The top of our refrigerator has fixing places for a door hinge at both front corners, and only one is used. This part hides the other and holds the top sheet down there.

Datums are the centre line of the place and the cabinet's front face. The top sheet is 0.6 mm thick and starts 16.3 mm back. Three slots, 5.5 mm wide, run from its front edge to centres at ±16 mm, 34 mm back, and 0 mm, 52 mm back. Under the sheet is 3 mm steel with round 5.5 mm holes at those three centres, and under that a 5 mm plate tapped M5 at the same places.

The flat surface extends 31 mm from the centre line to the cabinet's side. The part is in view and is wiped with detergent. Apart from the clamping there is no load. 3,000 are needed yearly.

One small plate has to cover three slots and clamp a thin sheet. It is moulded in ABS, so plate and locating pegs come out in one piece with a clean visible face.

The plate measures 46 x 44 mm and begins 16 mm back, at the sheet's front edge. It overlaps the slots by about 4 mm at the sides and 5 mm at the rear.

A single screw, in the rear hole, holds it. Two 5 mm pegs enter the front pair of holes and stop the plate turning about that screw. They are 3 mm long, so they pass the sheet and end inside the 3 mm steel, clear of the tapped plate. Each is cored to 2.8 mm, because a solid peg would leave a sink mark in so thin a plate. That core is still too small: it leaves a wall of 1.15 mm at the peg's root, almost the plate's own 1.2 mm, where about 60% or 0.7 mm is the usual limit, so faint marks can still show on the visible face. Before the mould is made, the cores must grow to 3.8 mm, which leaves 0.65 mm there.

The 1.2 mm plate suits an M5 x 10 screw: 10 - 1.2 - 0.6 - 3 = 5.2 mm, which fills the whole thread.

CAD program (build123d, mm):

```python
"""Hole cover. Hides the top hinge's place on the other side, and holds the top cover down there."""

import math
from build123d import *

DRAFT = 1
HOLE_COVER_T = 1.2
TOP_SCREWS = ((-16, 34), (16, 34), (0, 52))  # x from the place's centre line, y from the cabinet's front face


def under(x, y, z):
    return Location((x, y, z), (180, 0, 0))


def block(w, d, h, at=(0, 0, 0), r=0, draft=DRAFT):
    """A drafted block that stands on at and narrows away from it; a negative h hangs down."""
    with BuildPart() as part:
        with BuildSketch():
            RectangleRounded(w, d, r) if r else Rectangle(w, d)
        extrude(amount=abs(h), taper=draft)
    return (Pos if h > 0 else under)(*at) * part.part


def peg(d, h, at=(0, 0, 0), draft=DRAFT):
    """The same, round."""
    return Solid.make_cone(d / 2, d / 2 - abs(h) * math.tan(math.radians(draft)), abs(h), Plane(at, (1, 0, 0), (0, 0, h)))


CUT = Mode.SUBTRACT

*pegs, screw = TOP_SCREWS
with BuildPart() as cover:
    add(block(46, 44, HOLE_COVER_T, (0, 38, 0), 3))
    add([peg(5, -3, (x, y, 0), 0.5) for x, y in pegs])
    add([*[peg(2.8, 3, (x, y, -3)) for x, y in pegs], peg(5.5, HOLE_COVER_T, (*screw, 0))], mode=CUT)

result = cover.part
```
